Case of a large robot joint: it holds gear and motor, and joins a link at its side port. Joint axis z and port axis x cross at zero.

- Gear: 110 mm diameter, from z = −60.5 to a seat at −20; twelve M4 on radius 51. A 3 mm lead hole at 165°, same radius, with a silicone seal pushed in from the lid's side.
- Stator: 85 mm, bonded, stops at z = 5.5; coils 80.6 mm across.
- Brake deck: four M3 studs, 6 mm long, radius 49, from 45°, at z = 8.
- Lid: 116 mm round; its plane crosses z = 36 and rises 22.5° toward the port.
- Port: 64 mm spigot, faces meeting at x = 69.3. Clamp lip 89.4 mm, 2.7 thick, 15° back, neck 82.4. Seal shoulder at x = 63.7. Dowel 4 mm at z = 36.5.
- A 5 mm wire bundle runs from port to lid.
- 235 N m; IP54; 9,000 a year.

The wires need a room that runs round the motor and out through the port. No straight core can be drawn from it, so I cast A356 in a metal die round a sand core; 9,000 a year pay for the die.

Bored for the gear, the barrel keeps a wall of 3 mm, and of 2.5 mm where the port's room lies against it. Round the motor its wall is 4 mm. The stator sits in a cup with another 4 mm wall, which leaves 7.5 mm between them for the 5 mm bundle. Four 9 mm ribs tie cup to barrel and carry the deck's studs.

A 13 mm web takes the gear's screws. Their threads are 9 mm deep and end blind, and the lead hole has its seal, so no grease creeps through to the electronics. Gear seat and stator seat are bored in one holding, which keeps the motor's air gap even. The port's end wall is joined to the barrel by a solid bridge below z = −28, so that boring the port leaves no thin horns.

CAD program (build123d, mm):

```python
"""Large housing."""

import math
from types import SimpleNamespace as Sizes
from build123d import *

SHOULDER_HEIGHT, UPPER_ARM, FOREARM = 162.5, 425, 392.2
SHOULDER_OFFSET, ELBOW_OFFSET = 137.8, 131.2
WRIST_1 = 126.7
WRIST_2 = 99.7
POSE = (32.5, 57.7, 82, 14, 150, 174)
PITCH = {2: 0.4, 3: 0.5, 4: 0.7, 5: 0.8, 6: 1, 8: 1.25}
CLEAR = {2: 2.2, 3: 3.4, 4: 4.5, 5: 5.5, 6: 6.6, 8: 8.5}
SLIP = 0.02
BOND = 0.03
TIGHT = 0.01
LEAD, BREAK = 0.5, 0.3  # lead-in chamfer, broken edge
STOCK = 1.5
WIDE_SEAM = Sizes(pilot=32, dowel=36.5, neck=41.2, lip=44.7, screw=51.5, clamp=56.8)
LIP_T, LIP_ANGLE, LIP_ROOT = 2.7, 15, 0.5  # the clamp screws take 4 N m, which draws the lips together with 29 kN
SOCKET_SKIN = 5.6
DOWEL_D = 4
DOWEL_L = 10
COLLAR = Sizes(stop=31, pilot=33, outside=37, skin=0.5, end=7.7, screws=4.1, seat=35.2, cbore=6, sunk=36.8, thread=6.5, ring=7.5)
SUNK_ANGLES, PLAIN_ANGLES = (0, 170), (45, 90, 135, 225, 270, 315)  # one screw is out of step, so that a seam closes one way only
LARGE = Sizes(
    name="Large", r=58, wall=4, foot=-60.5, port_r=57.5, port=69.3, blend=5.5, rim=36, slope=22.5,
    top=73, crown=520, lean=4, corner=14, lid_floor=3, lid_screw=12,
    face=-68.5, gear_z=-58, ring_z=-47, brim_z=-27, plate_z=-24, seat_z=-20, web=13, bridge_w=116, bridge_z=-28,
    gear_size=25, gear_r=55, spline_r=42.5, pitch_r=32, teeth_h=14, roller=3.5, roller_z=-34.5, seal=4.5, cam_r=22.6, cam_z=-55, cam_h=9,
    screw=4, screws=12, gear_circle=51, gear_screw=35, output_circle=36.5, output_screw=12, output_seat=4.6, cbore=7.5,
    front=(30, 42, 7), rear=(35, 47, 7), front_z=-63, preload=(35.4, 41.6, 0.6, 1.6), hub_r=27,
    bore_ring=(48.2, 2.3, 1.5), shaft_ring=(33.9, 2.3, 1.5), tube_hub=3,
    bore=23, cam_d=32, collar_d=38, rotor_d=33, brake_d=30, encoder_d=28, tube=(18, 21),
    stator_r=42.5, gap_r=31.5, stack=18, stack_z=-12.5, winding=5.5, bare=2.2, cup_z=8, lead_angle=90,
    posts=(45, 135, 225, 315), post_r=49, rib=9, brake_post=15, o_ring=90,
    clip=(28.6, 1.5, 3.5, 5), spring=(30.3, 37.7, 0.7, 4.4, 2), washer_d=38, star=Sizes(tip=43, root=6.5, end=2, blend=5, t=2), pin_r=41.5, pin_angle=270,
    solenoid=Sizes(d=16, flats=13, nose=10, pitch=0.75, pin=5, core=8),
    deck_r=53, deck_hole=23, notch=9, pole_pairs=64, set_angle=180, head_angle=165, ring_tight=0.03,
    plugs={"port power": (34, 8), "port bus": (34, -5), "shaft power": (-35, 6), "shaft bus": (-34, -6), "motor": (0, 35), "brake": (19, -40),
           "wrist power": (-34, -17), "encoder": (-24, -6.5)},
    arch=28, bundle=5, rated=140, peak=150)
SMALL = Sizes(
    name="Small", r=38.5, wall=3.5, foot=-46, port_r=38.2, port=44.7, blend=6.5, rim=22, slope=25,
    top=55, crown=300, lean=0, corner=13, lid_floor=2, lid_screw=6,
    face=-55, gear_z=-47, ring_z=-40.5, brim_z=-26, plate_z=-23.5, seat_z=-20.5, web=9.5, bridge_w=30.8, bridge_z=-11,
    gear_size=14, gear_r=35, spline_r=25, pitch_r=17.8, teeth_h=9, roller=2.5, roller_z=-31.5, seal=3, cam_r=12.5, cam_z=-44.5, cam_h=6,
    screw=3, screws=8, gear_circle=32, gear_screw=25, output_circle=21.5, output_screw=10, output_seat=3.4, cbore=6,
    front=(15, 24, 5), rear=(17, 26, 5), front_z=-50.5, preload=(19.4, 23.6, 0.3, 1.1), hub_r=15.5,
    bore_ring=(26.8, 1.75, 1), shaft_ring=(16.4, 1.75, 1.2), tube_hub=1.5,
    bore=12, cam_d=17, collar_d=19.5, rotor_d=16, brake_d=15, encoder_d=14, tube=(9.5, 11),
    stator_r=25, gap_r=17.5, stack=14, stack_z=-15, winding=4, bare=1.6, cup_z=1.5, lead_angle=120,
    posts=(60, 180, 300), post_r=30.2, rib=7, brake_post=12, o_ring=54,
    clip=(14.3, 1, 2.2, 3.6), spring=(15.2, 22, 0.25, 3, 4), washer_d=22, star=Sizes(tip=26.4, root=5, end=2, blend=3, t=1.5), pin_r=25.3, pin_angle=240,
    solenoid=Sizes(d=11, flats=9, nose=6, pitch=0.5, pin=3, core=6),
    deck_r=34.1, deck_hole=13, notch=7, pole_pairs=32, set_angle=150, head_angle=202.5, ring_tight=0.025,
    plugs={"port power": (23.5, 10.5), "port bus": (23.5, -9.5), "shaft power": (-23, 6.5), "shaft bus": (-22.5, -4), "motor": (-1.5, 28), "brake": (3, -28.5),
           "encoder": (-13, -10.5)},
    arch=19, bundle=3, rated=14, peak=28)
SPOT_D, SPOT_H = 8, 0.8  # spot faces under the standoffs
DECK_T = 2
BOARD_POST = 8
LID_POST = 22
BOARD_T = 1.6
STUD = 6
WASHER_T = 1
STAR_DROP = 2.5
ROOF = 1.5
RING_PLAY = 0.05
TUBE_LIP = 0.6
TRACK = Sizes(pole=1.28, apart=3.6, margin=2, gap=1.3, disc=2, high=6.2, setting=0.5, wall=4.5, screw=4, screw_z=2.4)  # the motor encoder's nonius ring, sized for an iC-MU
HEAD = Sizes(ring_t=2.5, ring_w=6, gap=0.4, w=7, foot=(4.2, 16.4, 1.2), screws=12, screw=5, way=3, bundle=2)  # the output encoder, on the gear's two rings
TUBE_GAP = 1.4  # from a cable tube's end to the board, room for the grommet
CLIP_REACH = 4.9
for j in (LARGE, SMALL):
    j.deck_z = j.cup_z + j.brake_post
    j.board_z = j.deck_z + DECK_T + BOARD_POST
    j.lid_seat = j.board_z + BOARD_T + LID_POST
    j.star_z = j.deck_z - STAR_DROP - j.star.t
    j.spring_z = j.star_z - 2 * WASHER_T - j.spring[3]
    j.clips_z = (j.spring_z - j.clip[1], j.star_z + j.star.t + 2 * WASHER_T)
    j.preload_z = j.front_z - j.preload[3]
    j.brim_r = j.spline_r + 3
    j.rear_z = j.seat_z - ROOF - j.rear[2]
    j.bore_ring_z, j.shaft_ring_z = j.rear_z - RING_PLAY - j.bore_ring[2], j.seat_z - ROOF + RING_PLAY
    j.tube_z, j.tube_top = j.face - j.tube_hub + TUBE_LIP, j.board_z - TUBE_GAP
    j.track_z = j.board_z - TRACK.gap
    j.hub_z = j.track_z - TRACK.high
    j.encoder_z = j.hub_z - TRACK.setting
    j.master_r = j.pole_pairs * TRACK.pole / math.pi
    j.track_r, j.reader_r = round(j.master_r + TRACK.margin), j.master_r - TRACK.apart / 2
    j.flats_z = j.star_z - 2 * WASHER_T - 1
    j.lead_z, j.lead_r = j.stack_z + j.stack + j.winding + 1.5, (j.gap_r + 1.3 + j.stator_r - j.bare) / 2
    j.notches, j.peg_r = (0, j.lead_angle, j.head_angle), j.deck_r - j.notch - 2.6
    j.wire_r, j.head_wire_r = (j.peg_r + CLIP_REACH + bundle / 2 for bundle in (j.bundle, HEAD.bundle))
    j.outlet_angle = j.lead_angle - math.degrees(math.acos(j.lead_r / j.wire_r))
    j.gear_thread = j.ring_z + j.gear_screw - j.seat_z + 1
TABLE = Pos(0, 0, 6)
PLATE = Sizes(side=220, t=20, centre=(-6, 20), screws=200, spot=11, sunk=1, corner=2, spare=((106, (45, 135, 225, 315)), (85, (45, 135))))
BASE = Sizes(r=74.5, foot=20, waist=57.7, h=SHOULDER_HEIGHT + LARGE.face, circle=66, floor=23, seat=14.5, cbore=14,
             root=8.5, root_at=67, flank=50, pin=8, pin_depth=9, slot=10, gland_z=15, gland_flat=64, gland_spot=26)
KEY = Sizes(d=3, long=6, z=2.5, proud=1, slot=3.04, deep=1.5, slot_l=4.4, corner=0.8)  # a pin in a slot clocks each fitting in its tube
END_WALL = 5
END_BORE = 5.5
FLEXURE = Sizes(z=-82, t=6, ledge=5, ring=23.5, hub=12.5, pilot=5, spoke=7, root=2.5, circle=27.3, hub_circle=9, dowel=3,
                gap=0.15, mouth=0.5, stop_hole=4.2, pin_sunk=0.5, seal_z=-90.5, seal_r=30.4, seal_w=2.6)  # the gap shuts before the spokes yield in tilt or thrust
PLATE.pin_hole, KEY.hole, FLEXURE.dowel_hole = (d - 2 * TIGHT for d in (BASE.pin, KEY.d, FLEXURE.dowel))
ALONG_PORT = Location(Plane((0, 0, 0), (0, 0, 1), (1, 0, 0)))
FLIP = Rot(180, 0, 0)


def port_frame(housing, x):
    """On a housing's port axis, with z pointing out of the port and x toward the lid."""
    return housing * Pos(x, 0, 0) * ALONG_PORT


FOOT = TABLE * Pos(0, 0, PLATE.t)
OUT_1 = FOOT * Pos(0, 0, SHOULDER_HEIGHT)
JOINT_1 = OUT_1 * Rot(0, 0, POSE[0] + 90)
OUT_2 = port_frame(JOINT_1, SHOULDER_OFFSET)
JOINT_2 = OUT_2 * Rot(0, 0, 90 - POSE[1])
JOINT_3 = JOINT_2 * Pos(UPPER_ARM, 0, 0) * Rot(0, 0, 180)
OUT_3 = JOINT_3 * Rot(0, 0, POSE[2])
ELBOW = OUT_3 * Pos(0, 0, -ELBOW_OFFSET) * Rot(0, 0, 180)
JOINT_4 = ELBOW * Pos(FOREARM, 0, 0) * Rot(0, 180, 0)
OUT_4 = JOINT_4 * Rot(0, 0, POSE[3])
JOINT_5 = OUT_4 * Pos(0, 0, -WRIST_1) * ALONG_PORT
OUT_5 = JOINT_5 * Rot(0, 0, POSE[4])
JOINT_6 = OUT_5 * Pos(0, 0, -WRIST_2) * ALONG_PORT
OUT_6 = JOINT_6 * Rot(0, 0, POSE[5])
LARGE.frames, LARGE.outputs = (JOINT_1, JOINT_2, JOINT_3), (OUT_1, OUT_2, OUT_3)
SMALL.frames, SMALL.outputs = (JOINT_4, JOINT_5, JOINT_6), (OUT_4, OUT_5, OUT_6)
for j in (LARGE, SMALL):
    j.solenoids = [frame * Rot(0, 0, j.pin_angle) * Pos(j.pin_r, 0, j.deck_z + DECK_T) for frame in j.frames]
    j.set_screw = port_frame(Rot(0, 0, j.set_angle) * Pos(0, 0, j.hub_z + TRACK.screw_z), j.encoder_d / 2 - SLIP + TRACK.screw)
    j.head = Rot(0, 0, j.head_angle) * Pos(j.gear_circle - 0.5, 0, j.ring_z) * FLIP
    j.head_screws = [j.head * Pos(0, side * HEAD.screws / 2, 0) for side in (1, -1)]
UP = (Align.CENTER, Align.CENTER, Align.MIN)
DOWN = (Align.CENTER, Align.CENTER, Align.MAX)


def tan(degrees):
    return math.tan(math.radians(degrees))


def spaced(count, first=0):
    return [first + 360 * k / count for k in range(count)]


def around(radius, angles, z=0):
    return [Rot(0, 0, angle) * Pos(radius, 0, z) for angle in angles]


def radial(radius, angles, z):
    """Places whose z points away from the axis."""
    return [place * ALONG_PORT for place in around(radius, angles, z)]


def section(points, plane=Plane.XZ):
    """Half section through (radius, height) corners; a third number chamfers a corner or, if negative, rounds it."""
    with BuildSketch(plane) as sketch:
        Polygon(*[point[:2] for point in points], align=None)
        for r, z, size in (point for point in points if len(point) == 3):
            corner = sketch.vertices().sort_by_distance((r, z, 0))[0]
            chamfer(corner, size) if size > 0 else fillet(corner, -size)
    return sketch.sketch


def turned(points):
    with BuildPart() as piece:
        revolve(section(points), Axis.Z)
    return piece.part


def band(inner, outer, low, high):
    return [(inner, low), (outer, low), (outer, high), (inner, high)]


def drilled(d, depth):
    """A blind hole that ends in the drill's point, down from z = 0."""
    return turned([(0, 0), (d / 2, 0), (d / 2, -depth), (0, -depth - 0.3 * d)])


def tap_drill_depth(m, thread):
    return thread + 2 * PITCH[m]


def tapped(m, thread):
    core, depth = (m - PITCH[m]) / 2, tap_drill_depth(m, thread)
    return turned([(0, 0), (m / 2, 0), (m / 2, -thread), (core, -thread), (core, -depth), (0, -depth - 0.6 * core)])


def dowel_hole(d=DOWEL_D):
    return drilled(d, DOWEL_L / 2 + 1)


def lip_height(seam, r):
    return LIP_T + (seam.lip - r) * tan(LIP_ANGLE)


def lip(seam, face, way):
    """Corners of a clamp lip from its face back to its neck; way is the side on which the piece lies."""
    return [(seam.lip, face, BREAK), (seam.lip, face + way * LIP_T), (seam.neck, face + way * lip_height(seam, seam.neck), -LIP_ROOT)]


def socket_profile(seam, face):
    """A casting's lip, from its skin outward."""
    return [(seam.pilot, face - SOCKET_SKIN), (seam.neck, face - SOCKET_SKIN), *lip(seam, face, -1)[::-1], (seam.pilot, face, LEAD)]


def collar(face):
    """Corners of a wrist collar, from the skin over its end to the stop inside."""
    return [(COLLAR.outside, face + COLLAR.skin), (COLLAR.outside, face + COLLAR.end), (COLLAR.pilot, face + COLLAR.end, LEAD),
            (COLLAR.pilot, face), (COLLAR.stop, face)]


def collar_holes(seam):
    """Two countersunk and six counterbored holes round a wrist collar."""
    clear, sunk, seat = CLEAR[3] / 2, COLLAR.sunk, COLLAR.seat
    with BuildPart() as holes:
        with Locations([seam * place for place in radial(0, SUNK_ANGLES, COLLAR.screws)]):
            add(turned([(0, sunk + 1), (3.8, sunk + 1), (clear, sunk - 1.1), (clear, COLLAR.stop), (0, COLLAR.stop)]))
        with Locations([seam * place for place in radial(0, PLAIN_ANGLES, COLLAR.screws)]):
            add(turned([(0, sunk + 1), (COLLAR.cbore / 2, sunk + 1), (COLLAR.cbore / 2, seat), (clear, seat), (clear, COLLAR.stop), (0, COLLAR.stop)]))
    return holes.part


def rim_plane(j, offset=0):
    return Plane(Pos(0, 0, j.rim) * Rot(0, -j.slope, 0)).offset(offset)


def skin_end(j, neck=0):
    return j.port + neck + (-SOCKET_SKIN if j is LARGE else COLLAR.skin)


def tee(j, reach=130):
    """Barrel and port with their blend, longer than the housing at all three ends."""
    with BuildPart() as body:
        Cylinder(j.r, 2 * reach, rotation=(0, 0, 180))
        with Locations(ALONG_PORT):
            Cylinder(j.port_r, reach, align=UP)
        fillet([edge for edge in body.edges() if edge.geom_type not in (GeomType.CIRCLE, GeomType.LINE)], j.blend)
    return body.part


def housing_room(j, neck=0):
    """The cored room round the motor cup and in the port, which the wires pass"""
    floor, cup_top, end = j.seat_z + j.web, j.cup_z + SPOT_H, skin_end(j, neck) - END_WALL
    mouth = (WIDE_SEAM.pilot if j is LARGE else COLLAR.stop) - STOCK
    with BuildPart() as room:
        with Locations(ALONG_PORT):
            Cylinder(j.port_r - j.wall - 0.5, end, align=UP)
        if not neck:
            with Locations((j.r, 0, j.bridge_z)):
                Box(j.r, j.bridge_w, j.r, align=DOWN, mode=Mode.SUBTRACT)  # the bridge, where a short port's end wall meets the barrel
        with Locations(ALONG_PORT):
            Cylinder(mouth, end + 20, align=UP)
        with Locations((0, 0, floor)):
            Cylinder(j.r - 0.5, j.r, align=DOWN, rotation=(0, 0, 180), mode=Mode.SUBTRACT)
            Cylinder(j.r - j.wall, 2 * j.r, align=UP, rotation=(0, 0, 180))
        with BuildSketch(Plane.XY.offset(floor)) as cup:
            Circle(j.stator_r + j.wall)
            with Locations(around(j.r, j.posts)):
                Rectangle(j.r, j.rib)
            fillet(cup.vertices().filter_by(lambda v: 1 < abs(v.Y) and math.hypot(v.X, v.Y) < j.r), 2)
        extrude(amount=cup_top - floor, mode=Mode.SUBTRACT)
    return room.part


def housing_bore(j):
    """Gear seat and stator seat, bored in one holding."""
    seat, shoulder, top = j.stator_r + BOND, j.stator_r - j.bare + 0.6, j.stack_z + j.stack
    return [(j.gear_r, j.foot), (j.gear_r, j.seat_z), (seat, j.seat_z, LEAD), (seat, top), (shoulder, top), (shoulder, j.cup_z + 2)]


def head_way(j, z):
    """Where the output encoder's leads pass gear, end plate and housing, between two gear screws."""
    return around(j.gear_circle, [j.head_angle], z)


def housing(j, neck=0):
    end, face = skin_end(j, neck), j.port + neck
    with BuildPart() as piece:
        add(tee(j))
        split(bisect_by=rim_plane(j), keep=Keep.BOTTOM)
        split(bisect_by=Plane.XY.offset(j.foot))
        split(bisect_by=Plane.YZ.offset(end), keep=Keep.BOTTOM)
        add(housing_room(j, neck), mode=Mode.SUBTRACT)
        if j is LARGE:
            revolve(section(band(0, WIDE_SEAM.pilot, end - END_BORE, end), Plane.ZX), Axis.X, mode=Mode.SUBTRACT)
            revolve(section(socket_profile(WIDE_SEAM, face), Plane.ZX), Axis.X)
        else:
            revolve(section([(0, end - END_BORE), (COLLAR.stop, end - END_BORE), *collar(face)[:2:-1], (COLLAR.pilot, end), (0, end)], Plane.ZX), Axis.X, mode=Mode.SUBTRACT)
            revolve(section([*collar(face)[:3], (COLLAR.pilot, end)], Plane.ZX), Axis.X)
            add(collar_holes(port_frame(Location(), face)), mode=Mode.SUBTRACT)
        bore = housing_bore(j)
        revolve(section([(0, j.foot), (j.gear_r + LEAD, j.foot), (j.gear_r, j.foot + LEAD), *bore[1:], (0, bore[-1][1])]), Axis.Z, mode=Mode.SUBTRACT)
        with Locations([place * FLIP for place in around(j.gear_circle, spaced(j.screws), j.seat_z)]):
            add(tapped(j.screw, j.gear_thread), mode=Mode.SUBTRACT)
        with Locations(head_way(j, j.seat_z)):
            Cylinder(HEAD.way / 2, j.web + 1, align=UP, mode=Mode.SUBTRACT)
        with Locations(around(j.post_r, j.posts, j.cup_z)):
            Cylinder(SPOT_D / 2, 2 * SPOT_H, align=UP, mode=Mode.SUBTRACT)
            add(tapped(3, STUD + 1), mode=Mode.SUBTRACT)
    return piece.part


PORT_DOWEL = Pos(LARGE.port, 0, WIDE_SEAM.dowel) * ALONG_PORT

with BuildPart() as piece:
    add(housing(LARGE))
    with Locations(PORT_DOWEL):
        add(dowel_hole(), mode=Mode.SUBTRACT)

result = piece.part
```
